- Closes a motor housing, holds the rear bearing and carries the encoder. z = 0 is the housing's rear face, rearward positive.
- Housing: 80 mm square with fluted corners, bore 75 JS7, mouth chamfered 1.35 mm for a 1 mm O-ring; M4 threads at R41.5, at 30, 120, 210 and 300°.
- Resin, 70.8 mm across, reaches z = 8.5.
- Bearing liner: steel, 39.06 mm outside, z = 16 to 29.1. An 8 mm shaft stub runs on rearward.
- Cover: face at z = 31, bore 74 mm; M3 screws at R41.5, at 60, 150, 240 and 330°. Its encoder hood, 30 mm wide and 9.3 mm high, stands out at 90° and starts at this face.
- Encoder base: face at z = 34.5, bore 18.1 mm, M3 screws at R28, 135 and 315°; an M3 earth screw at 225°.
- Keys for M5 bolts pass along the corners, 31.8 mm from both centre planes.
- 101 N radial, 180 N rearward, 106 °C.
- Yearly need: 20,000.

Bearing boss, encoder face and eight screw lobes in one piece suit a die casting in A380. It parts at the rear, and the outside tapers by 0.9 degrees.

What matters is that the bearing lies true to the housing. The 75.02 mm spigot and the 39 mm liner seat both face forward and are turned in one chucking. The seat is held to H6, because the liner's 0.06 mm press must survive the heat.

The boss is 44 mm across at its mouth, which leaves 2.5 mm of wall round the seat. Four ribs, 3 mm wide, tie it to the shell and carry posts; three of these give depth for the encoder and earth threads. The inside starts at 73 mm and narrows, to pass over the resin.

At the back, an 18 mm pilot centres the encoder base. Pockets 4.5 mm deep sink the M4 heads below the cover's joint. The stub passes through a 10 mm hole.

CAD program (build123d, mm):

```python
"""Rear bracket."""

import math
from functools import cache
from build123d import *

HOUSING_END = 80
BRACKET_END = 111
BRACKET_L = BRACKET_END - HOUSING_END
FRAME = 80
HALF = FRAME / 2
FLUTE_AT = 26.5  # from the middle of a side to the wall of a corner flute
FLUTE_R = 6.5  # clears the head of an M5 mounting bolt
LOBE_R = 3.5
SCREW_R = 41.5  # circle of the frame and cover screws
FRAME_SCREW_ANGLES = (30, 120, 210, 300)
COVER_SCREW_ANGLES = (60, 150, 240, 330)
DRAFT_OUT = 0.9  # bracket and cover taper a little outside
DRAFT_IN = 2  # die castings, deep cores
DRAFT_LOW = 3  # die castings, shallow features
STOCK = 0.5  # on machined faces of the castings
CAST_R = 0.8  # inside corners of the castings
LEAD_IN = 0.4
TAP_DRILL = {2: 1.6, 2.5: 2.05, 3: 2.5, 4: 3.3, 6: 5}
CLEAR = {2: 2.4, 2.5: 2.9, 3: 3.4, 4: 4.5}
PITCH = {2: 0.4, 2.5: 0.45, 3: 0.5, 4: 0.7, 6: 1}
RUN_OUT = 3  # pitches drilled past a blind thread
SMALL_REGISTER = 74  # flange in housing, bracket in cover
LARGE_REGISTER = 75  # bracket and stator in housing
BRACKET_SPIGOT_L = 3
COVER_SPIGOT_L = 3.5
SPIGOT_TIGHT = 0.02  # flange and bracket go lightly tight into the housing, and so centre the rotor in the stator
COVER_SPIGOT_PLAY = 0.08
REAR_BEARING = (15, 35, 11, 21.4)  # 6202: bore, outside, width, inner ring's outside; it has clearance C3, of which the tight journal takes up the most
REAR_BEARING_AT = 96
LINER_D = 39
WAVE_HIGH = 2.1
HEAD_BORE, HEAD_DEEP, HEAD_SLOT, HEAD_FAN = 8, 4.5, 7, 45
RAMP_R, RAMP_H, RAMP_L = 24, 3.5, 2.7  # the lip before the encoder hood
BRACKET_BORE, BRACKET_MOUTH = 72, 73  # chamfered, to pass over the potting
BRACKET_FLOOR = 110.5
ENCODER_FACE = BRACKET_END + COVER_SPIGOT_L
REAR_BOSS_D = 44
LINER_L = REAR_BEARING[2] + WAVE_HIGH
REAR_SEAT_END = REAR_BEARING_AT + LINER_L
STUB_HOLE = 10
ENCODER_PILOT_D, ENCODER_PILOT_H = 18, 1.5
POST_R, POST_D, POST_RIB = 28, 6.5, 3
POST_ANGLES = (45, 135, 225, 315)
SCREEN_ANGLE = 225
BASE_SCREW_ANGLES = (135, 315)
SMALL_THREAD_L = 7
COVER_THREAD_L = 6.5
LOBE_CORE_D, FRAME_CORE_D, FRAME_HOLE_WAIST = 3.8, 3.2, 15
UP = (Align.CENTER, Align.CENTER, Align.MIN)
DOWN = (Align.CENTER, Align.CENTER, Align.MAX)
FLIP = Rot(180, 0, 0)


def tan(degrees):
    return math.tan(math.radians(degrees))


def polar(radius, angle):
    return radius * math.cos(math.radians(angle)), radius * math.sin(math.radians(angle))


def around(radius, angles, z=0):
    """Places on a circle, each with its x pointing outward."""
    return [Location((*polar(radius, angle), z), (0, 0, angle)) for angle in angles]


def edges_at(builder, z):
    return builder.edges().filter_by_position(Axis.Z, z - 0.01, z + 0.01)


def half_section(points):
    """A sketch of (radius, z) points, to revolve about z."""
    with BuildSketch(Plane.XZ) as section:
        Polygon(*points, align=None)
    return section.sketch


def tapped_hole(size, length, drilled=None):
    """A blind tapped hole from z = 0 downward: the thread, and the drill's run-out under it."""
    drilled, r = drilled or length + RUN_OUT * PITCH[size], TAP_DRILL[size] / 2
    with BuildPart(mode=Mode.PRIVATE) as hole:
        revolve(half_section([(0, 0), (size / 2, 0), (size / 2, -length), (r, -length), (r, -drilled), (0, -drilled - r / tan(70))]), Axis.Z)
    return hole.part


def core_pin(tip_d, length, draft):
    """A cored hole that narrows from its mouth at z = 0 up to its tip."""
    with BuildPart(mode=Mode.PRIVATE) as pin:
        Cone(tip_d / 2 + length * tan(draft), tip_d / 2, length, align=UP)
    return pin.part


def body_outline(z=0, inset=0):
    """The square with a flute in each corner, drawn in all round by inset."""
    flute = FRAME - 2 * (FLUTE_AT - inset)
    with BuildSketch(Plane.XY.offset(z)) as outline:
        Rectangle(FRAME - 2 * inset, FRAME - 2 * inset)
        with GridLocations(FRAME, FRAME, 2, 2):
            RectangleRounded(flute, flute, FLUTE_R + inset, mode=Mode.SUBTRACT)
        fillet([v for v in outline.vertices() if max(abs(v.X), abs(v.Y)) > HALF - inset - 0.01], LOBE_R - inset)
    return outline.sketch


def drafted_outlines(parting, end):
    """The body's outline at a die's parting, and where the draft has taken it at the casting's end."""
    return [body_outline(parting), body_outline(end, abs(end - parting) * tan(DRAFT_OUT))]


def spigot_points(register, root, length):
    """A spigot's flank from its root to its chamfered end; length is positive toward the rear."""
    r, end = (register + SPIGOT_TIGHT) / 2, root + length
    return [(r, root), (r, end - math.copysign(LEAD_IN, length)), (r - LEAD_IN, end)]


@cache
def bracket_casting():
    """The rear bracket as cast; z = 0 is its face on the housing, and the die parts at its back."""
    back, floor, boss_top = BRACKET_L + STOCK, BRACKET_FLOOR - HOUSING_END, REAR_BEARING_AT - HOUSING_END
    face = ENCODER_FACE - HOUSING_END
    with BuildPart() as casting:
        loft(drafted_outlines(back, -STOCK), ruled=True)
        with Locations((0, HALF + RAMP_H - RAMP_R, back)):
            Cone(RAMP_R - RAMP_H - 1, RAMP_R + STOCK * RAMP_H / RAMP_L, RAMP_L * (RAMP_H + 1) / RAMP_H + STOCK, align=DOWN)
        with BuildSketch(Plane.XY.offset(-STOCK)):
            Circle(LARGE_REGISTER / 2 + STOCK + 0.1)
        extrude(amount=-BRACKET_SPIGOT_L, taper=DRAFT_LOW)
        with BuildSketch(Plane.XY.offset(back)):
            Circle(SMALL_REGISTER / 2 + STOCK + 0.1)
        extrude(amount=face - BRACKET_L, taper=DRAFT_LOW)
        with BuildSketch(Plane.XY.offset(face + STOCK)):
            Circle(ENCODER_PILOT_D / 2 + STOCK)
        extrude(amount=ENCODER_PILOT_H, taper=DRAFT_LOW)
        with BuildSketch(Plane.XY.offset(-BRACKET_SPIGOT_L - STOCK)):
            Circle(BRACKET_BORE / 2)
        extrude(amount=floor + BRACKET_SPIGOT_L + STOCK, taper=DRAFT_IN, mode=Mode.SUBTRACT)
        # bearing boss, and four posts on ribs
        with BuildSketch(Plane.XY.offset(boss_top - STOCK)):
            Circle(REAR_BOSS_D / 2)
        extrude(amount=floor - boss_top + STOCK, taper=-DRAFT_IN)
        fillet(edges_at(casting, floor), 2 * CAST_R)
        with BuildSketch(Plane.XY.offset(boss_top - STOCK)):
            with Locations(*around(POST_R, POST_ANGLES)):
                Circle(POST_D / 2)
                Rectangle(BRACKET_BORE - 2 * POST_R, POST_RIB)
        extrude(amount=floor - boss_top + 2 * STOCK, taper=-DRAFT_IN)
        with BuildSketch(Plane.XY.offset(boss_top - STOCK)):
            Circle(LINER_D / 2 - STOCK / 2)
        extrude(amount=LINER_L, taper=DRAFT_LOW, mode=Mode.SUBTRACT)
        with BuildSketch(Plane.XY.offset(REAR_SEAT_END - HOUSING_END - STOCK)):
            Circle(STUB_HOLE / 2 - STOCK / 2)
        extrude(amount=ENCODER_FACE + ENCODER_PILOT_H - REAR_SEAT_END + 2 * STOCK, taper=4, mode=Mode.SUBTRACT)
        # the lobes are cored: right through for the frame screws, and up to the threads of the cover screws
        for place in around(SCREW_R, FRAME_SCREW_ANGLES):
            with Locations(place * Pos(0, 0, -STOCK)):
                add(core_pin(FRAME_CORE_D, FRAME_HOLE_WAIST + STOCK, DRAFT_IN), mode=Mode.SUBTRACT)
            with Locations(place * Pos(0, 0, back) * FLIP):
                add(core_pin(FRAME_CORE_D, back - FRAME_HOLE_WAIST, DRAFT_IN), mode=Mode.SUBTRACT)
        with Locations(*around(SCREW_R, COVER_SCREW_ANGLES, -STOCK)):
            add(core_pin(LOBE_CORE_D, back - COVER_THREAD_L, DRAFT_IN), mode=Mode.SUBTRACT)
    return casting.part


def bracket_seat_profile():
    """The bored seat of the bearing's liner, and the hole for the shaft's stub."""
    r, top, floor = LINER_D / 2, REAR_BEARING_AT - HOUSING_END, REAR_SEAT_END - HOUSING_END
    return [(r + LEAD_IN, top), (r, top + LEAD_IN), (r, floor), (STUB_HOLE / 2, floor)]


def bracket_back_profile():
    """The turned back: encoder pilot, encoder face and the cover's spigot."""
    face, r, pilot = ENCODER_FACE - HOUSING_END, (SMALL_REGISTER - COVER_SPIGOT_PLAY) / 2, ENCODER_PILOT_D / 2
    top = face + ENCODER_PILOT_H
    return [(STUB_HOLE / 2, top), (pilot - LEAD_IN, top), (pilot, top - LEAD_IN), (pilot, face), (r - LEAD_IN, face), (r, face - LEAD_IN), (r, BRACKET_L)]


BRACKET_POSTS_FACED = POST_R + POST_D / 2 + 1  # boss and posts are faced out to this radius


def bracket_mouth_profile():
    return [(BRACKET_MOUTH / 2, -BRACKET_SPIGOT_L), (BRACKET_POSTS_FACED, BRACKET_MOUTH / 2 - BRACKET_POSTS_FACED - BRACKET_SPIGOT_L)]


boss_top = REAR_BEARING_AT - HOUSING_END
with BuildPart() as bracket:
    add(bracket_casting())
    front = [(FRAME, 0), *spigot_points(LARGE_REGISTER, 0, -BRACKET_SPIGOT_L), *bracket_mouth_profile(), (BRACKET_POSTS_FACED, boss_top)]
    revolve(half_section([*bracket_back_profile(), (FRAME, BRACKET_L), *front, *bracket_seat_profile()]), Axis.Z, mode=Mode.INTERSECT)
    # pockets for the heads of the frame screws, open through the corners of the lobes
    with BuildSketch(Plane.XY.offset(BRACKET_L)):
        with Locations(*around(SCREW_R, FRAME_SCREW_ANGLES)):
            Circle(HEAD_BORE / 2)
            for angle in (0, HEAD_FAN):
                Rectangle(HEAD_BORE, HEAD_SLOT, angle, align=(Align.MIN, Align.CENTER))
    extrude(amount=-HEAD_DEEP, mode=Mode.SUBTRACT)
    with Locations(*around(SCREW_R, FRAME_SCREW_ANGLES)):
        Cylinder(CLEAR[4] / 2, BRACKET_L, align=UP, mode=Mode.SUBTRACT)
    with Locations(*around(SCREW_R, COVER_SCREW_ANGLES, BRACKET_L)):
        Cylinder(3 / 2, COVER_THREAD_L + 1, align=DOWN, mode=Mode.SUBTRACT)
    with Locations(*around(POST_R, (*BASE_SCREW_ANGLES, SCREEN_ANGLE), ENCODER_FACE - HOUSING_END)):
        add(tapped_hole(3, SMALL_THREAD_L), mode=Mode.SUBTRACT)

result = bracket.part
```
